- Needed: 4,800 a year, two for each track wheel of a slope mower.
- Job: keep the wheel's two bearings in the middle of a fixed axle, one spacer on each side.
- Axle: 20 mm diameter, 75 mm long. An M12 bolt in each end clamps a beam cheek against it.
- Bearings: a pair, 28 mm wide together. The face of each inner ring reaches from 20 to 28.6 mm diameter; outside that are the seal and the turning outer ring.
- The clamping force must pass through the axle and not through the bearings.
- Load: up to 1.1 kN of side thrust when the mower crosses a 45 degree bank.
- Wet and dirty.

Length is what matters here. If spacers and bearings were as long as the axle, the M12 bolts could squeeze the bearings. I leave the stack 0.4 mm short: (75 − 0.4) / 2 − 14 = 23.3 mm for each spacer. The bolts then clamp the axle, and the wheel has 0.4 mm of side play.

The outside is 27 mm, so the spacer touches only the inner ring and stays off the seal. The bore is 20.5 mm and slides over the axle, even with a coat on both. Inside the 0.5 mm chamfers the end face measures 21.5 to 26 mm, or 168 mm², and 1.1 kN gives less than 7 MPa.

That load allows free-cutting steel, turned from bar, drilled and parted off, which suits thousands of small rings. Zinc plating protects it without adding much to the length.

CAD program (OpenSCAD, mm):

```openscad
// Wheel spacer.

$fn = 96;

EDGE = 0.5;
BEARING_W = 14;
BEAM_GAP = 76;
// the axle is shorter than the coated fork, and bearings and spacers than the axle
FORK_PLAY = 1;
STACK_PLAY = 0.4;
AXLE_L = BEAM_GAP - FORK_PLAY;
SPACER_L = (AXLE_L - STACK_PLAY) / 2 - BEARING_W;
SPACER_D = 27;
SPACER_BORE = 20.5;

// A tube along Z, with its outer edges chamfered and a lead-in at each end of the bore.
module spacer(d, bore, length, edge, mouth) {
    r = bore / 2;
    rotate_extrude()
        polygon([
            [r + mouth, 0],
            [d / 2 - edge, 0],
            [d / 2, edge],
            [d / 2, length - edge],
            [d / 2 - edge, length],
            [r + mouth, length],
            [r, length - mouth],
            [r, mouth]
        ]);
}

spacer(SPACER_D, SPACER_BORE, SPACER_L, edge = EDGE, mouth = EDGE);
```
